- Drives the input of a hollow strain wave reducer by toothed belt, at two joints of a robot arm; 3,000 a year, one design for both.
- Motor pulleys have 24 and 20 teeth, and the belts must gear down by 1.5 and 1.8.
- Belt: round-tooth HTD, 5 mm pitch, 9 mm wide, its middle 6.5 mm from the end face of the reducer's input.
- Input (datum: that end face): 42 mm across outside, six M3 threads on a 35.5 mm circle.
- A cable sleeve of 26.8 mm passes through on the axis and must not be touched.
- Up to 5.2 N m and 2,460 rpm, reversing.
- Dry and enclosed.

Both ratios come out at 36 teeth: 36/24 is 1.5 and 36/20 is 1.8. I turn the pulley from 6061-T6 and mill the 36 grooves. Aluminium keeps the inertia low on a shaft that reverses all day, and the load is small: 5.2 N m at a pitch radius of 28.6 mm is 180 N of belt pull.

The toothed part is 12.5 mm long, which leaves the 9 mm belt room on both sides. A rim 2 mm high stands on the reducer's side only. The same rim reaches 2 mm over the input's 42 mm diameter and centres the pulley, so the screws need not.

The screws sit in a 42 mm recess, 5 mm deep, on a 7.5 mm web. Their heads stay inside the pulley's length, and about 4.9 mm of metal is left under the grooves. The bore is 29.5 mm, 1.35 mm clear of the cable sleeve all round.

The part in build123d (millimetres):

```python
"""Reducer pulley 25."""

import math
from collections import namedtuple
from build123d import *

Reducer = namedtuple("Reducer", "size od flange pcd screws m body depth out inn bore shaft out_d out_pcd out_angles out_m in_d in_pcd ball sleeve grams")
SIZE_25 = Reducer(25, 115, 9, 102, 12, 4, 90, 27.5, 21, -33.5, 29, 35, 76, 57, tuple(range(15, 360, 30)), 4, 42, 35.5, 4, 27, 2100)
Motor = namedtuple("Motor", "watts side flange stator brake encoder pilot pcd holes shaft flat shaft_l grams")
MOTOR_300 = Motor(300, 60, 6, 58, 26, 18, 50, 70, (45, 135, 225, 315), 14, 6, 30, 1500)
MOTOR_200 = MOTOR_300._replace(watts=200, stator=50, grams=1300)
MOTOR_50 = Motor(50, 40, 6, 42, 22, 16, 30, 46, (45, 225), 8, 3.5, 30, 530)
Tooth = namedtuple("Tooth", "pitch width back land half high groove deep face rim hub_d hub_l grub")
HTD_5 = Tooth(5, 9, 1.17, 0.57, 1.38, 2.06, (1.56, 6, 0.48), 2.16, 11, 1.2, 26, 8, (4, 6))
HTD_3 = Tooth(3, 6, 0.8, 0.38, 0.82, 1.17, (0.91, 7, 0.3), 1.28, 7.5, 1, 16, 7, (3, 4))
PULLEY_SIZES, PULLEY_RIM = {5: (12.5, 7.5, 6.5), 3: (7.5, 4.5, 4)}, 2  # by pitch: length, web and middle of the belt, from the wave generator
Drive = namedtuple("Drive", "motor tooth belt small large angle over hub_in turn", defaults=[0])
DRIVES = (Drive(MOTOR_300, HTD_5, 75, 24, 36, 0, 23, True), Drive(MOTOR_300, HTD_5, 65, 20, 36, 42, 13, False), Drive(MOTOR_200, HTD_5, 90, 22, 36, 68.7, 14, False, 180),
          Drive(MOTOR_50, HTD_3, 62, 28, 40, 160, 14, False, 20), Drive(MOTOR_50, HTD_3, 133, 28, 40, 0, 10, False), Drive(MOTOR_50, HTD_3, 158, 28, 28, 0, 25.5, True))
CLEARANCE = {3: 3.4, 4: 4.5, 5: 5.5, 8: 9}


def slope(degrees):
    return math.tan(math.radians(degrees))


def polar(r, degrees, about=(0, 0)):
    return about[0] + r * math.cos(math.radians(degrees)), about[1] + r * math.sin(math.radians(degrees))


def rod(plane, d, start, end, at=(0, 0), draft=0):
    """A round feature on a plane, from start to end along its normal; d holds at the start, and narrows by the draft."""
    place = Plane(plane.from_local_coords((*at, start)), x_dir=plane.x_dir, z_dir=plane.z_dir * (1 if end > start else -1))
    length = abs(end - start)
    return Solid.make_cone(d / 2, d / 2 - length * slope(draft), length, place) if draft else Solid.make_cylinder(d / 2, length, place)


def ring(d, angles):
    return [polar(d / 2, a) for a in angles]


def evenly(count, first=0):
    return [first + 360 * k / count for k in range(count)]


X, Y, Z = Vector(1, 0, 0), Vector(0, 1, 0), Vector(0, 0, 1)


def pitch_radius(tooth, teeth):
    return teeth * tooth.pitch / math.tau


def turned(points, mode=Mode.ADD):
    """Revolves a half section of r, z about Z, in the part that is being built."""
    revolve(Face(Wire.make_polygon([(r, 0, z) for r, z in points])), Axis.Z, mode=mode)


def drilled(points, d, start, end, plane=Plane.XY):
    add([rod(plane, d, start, end, at[:2]) for at in points], mode=Mode.SUBTRACT)


def tip_radius(t, teeth):
    return round(pitch_radius(t, teeth) - t.land, 2)


def groove_side(t, teeth, inset=0):
    """Half a groove on +x: its bottom, both ends of its flank, and the middle and end of its tip radius."""
    (root, flank, corner), tip = t.groove, tip_radius(t, teeth)
    centre, along, out = X * (tip - t.deep + root), Vector(*polar(1, flank)), Vector(*polar(1, flank + 90))
    foot = centre + out * (root + corner)
    about = foot + along * (math.sqrt((tip - corner) ** 2 - foot.dot(out) ** 2) - foot.dot(along))
    return [centre - X * (root - inset), centre + out * (root - inset),
            *[about + toward.normalized() * (corner + inset) for toward in (-out, about.normalized() - out, about)]]


def grooves(t, teeth, z0, z1):
    bottom, low, high, bend, tip = groove_side(t, teeth)
    with BuildSketch(mode=Mode.PRIVATE) as groove:
        with BuildLine():
            TangentArc(bottom, low, tangent=Y)
            Line(low, high)
            ThreePointArc(high, bend, tip)
            Polyline(tip, tip + X, X * (tip.X + 1))
            mirror(about=Plane.XZ)
        make_face()
    extrude([Pos(0, 0, z0) * Rot(0, 0, a) * groove.sketch.face() for a in evenly(teeth)], z1 - z0, dir=Z, mode=Mode.SUBTRACT)


def pulley_bores(r):
    """Radii of a reducer pulley's bore, the recess for its screws, and its pilot."""
    return r.bore / 2 + 0.25, r.in_pcd / 2 + 3.25, r.in_d / 2


r = SIZE_25
drive = DRIVES[0]

t, tip, (length, web, _) = drive.tooth, tip_radius(drive.tooth, drive.large), PULLEY_SIZES[drive.tooth.pitch]
bore, recess, pilot = pulley_bores(r)
with BuildPart() as pulley:
    turned([(bore, 0), (bore, -web), (recess, -web), (recess, -length), (tip, -length), (tip, 0), (tip + 2, 0), (tip + 2, PULLEY_RIM),
            (pilot + 0.3, PULLEY_RIM), (pilot, PULLEY_RIM - 0.3), (pilot, 0)])
    grooves(t, drive.large, -length, 0)
    drilled(ring(r.in_pcd, evenly(6)), CLEARANCE[3], 0, -web)

result = pulley.part
```
